A tool-carrying vest has two padded shoulder straps. Two rows of straps across the chest keep them from sliding apart. This part is the adjustable half of one row.

Distances are from the middle of the chest:
- The strap is sewn to the shoulder strap's face, where its end lies at 133 mm.
- It meets a 25 mm side-release buckle whose bar, 3.2 mm thick, stands at 19 mm.
- A three-bar slide for 25 mm webbing sits at 38 mm. It is 20 mm long, and its outer bars stand 3.0 mm above its middle one.
- On the upper row a sewn keeper lies from 81 to 127 mm, with an opening of 27 x 3.2 mm.
- The wearer must be able to let the row out by 50 mm.
- The pull is at most 80 N, if one strap takes the vest's whole sideways load.
- Sweat, rain and concrete dust are normal.
- 300 are needed a year.

The buckle and slide both take 25 mm webbing, so that is the width. The keeper passes 3.2 mm; two plies of 1.5 mm webbing fit with 0.2 mm to spare. In the slide they fill the 3.0 mm between its bars, with nothing to spare. At 80 N the stress is only 80 / (25 x 1.5) = 2.1 N/mm².

I cut the strap on a laser as a plain strip about 210 mm long. One end is sewn to the shoulder strap. The other goes round the buckle's bar and lies back on itself as an 80 mm tail, which ends 105 mm from the middle. The slide covers the doubled part as far as 48 mm, so 57 mm can be let out before the tail reaches the slide's edge. On the upper row the tail's end also reaches into the keeper.

The model, in OpenSCAD:

```openscad
// Chest strap. X runs outward from the middle of the chest; the origin lies 134 mm behind the strap's back, level with the middle of its width.

$fn = 96;

CLOTH = 1;
WEBBING = 1.5;
WEB_NARROW = 25;
BAR_R = 1.6;
BUCKLE_BARS = 19;
PLIES = 2 * WEBBING + 0.2;  // webbing laid back on itself
FOLD_NECK = 6;
CHEST_TAIL = 80;
PAD_FOAM = 8;
PAD_T = PAD_FOAM + CLOTH;
CHEST_Y = -125;
CHEST_LENGTH = 114;

// Webbing turns round a bar and comes down on itself
back_y = CHEST_Y - PAD_T;
outer = BAR_R + WEBBING;
angle = 2 * atan2(2 * outer - PLIES, FOLD_NECK);
neck_r = FOLD_NECK / sin(angle) - outer;
bar = [BUCKLE_BARS, back_y - outer];
neck = [BUCKLE_BARS + FOLD_NECK, back_y - PLIES - neck_r];

// The points of an arc, without its first
function arc(centre, r, from, to) =
    let (n = ceil($fn * abs(to - from) / 360))
    [for (i = [1:n]) let (a = from + (to - from) * i / n) centre + r * [cos(a), sin(a)]];

// One face of the webbing, from the end of the tail round the bar to the far end
function face(lift) = concat(
    [[neck.x + CHEST_TAIL, back_y - PLIES + lift], [neck.x, back_y - PLIES + lift]],
    arc(neck, neck_r + lift, 90, 90 + angle),
    arc(bar, outer - lift, angle - 90, -270),
    [[BUCKLE_BARS + CHEST_LENGTH, back_y - lift]]
);

function reversed(points) = [for (i = [len(points) - 1:-1:0]) points[i]];

module chest_strap() {
    linear_extrude(WEB_NARROW, center = true)
        polygon(concat(face(0), reversed(face(WEBBING))));
}

chest_strap();
```
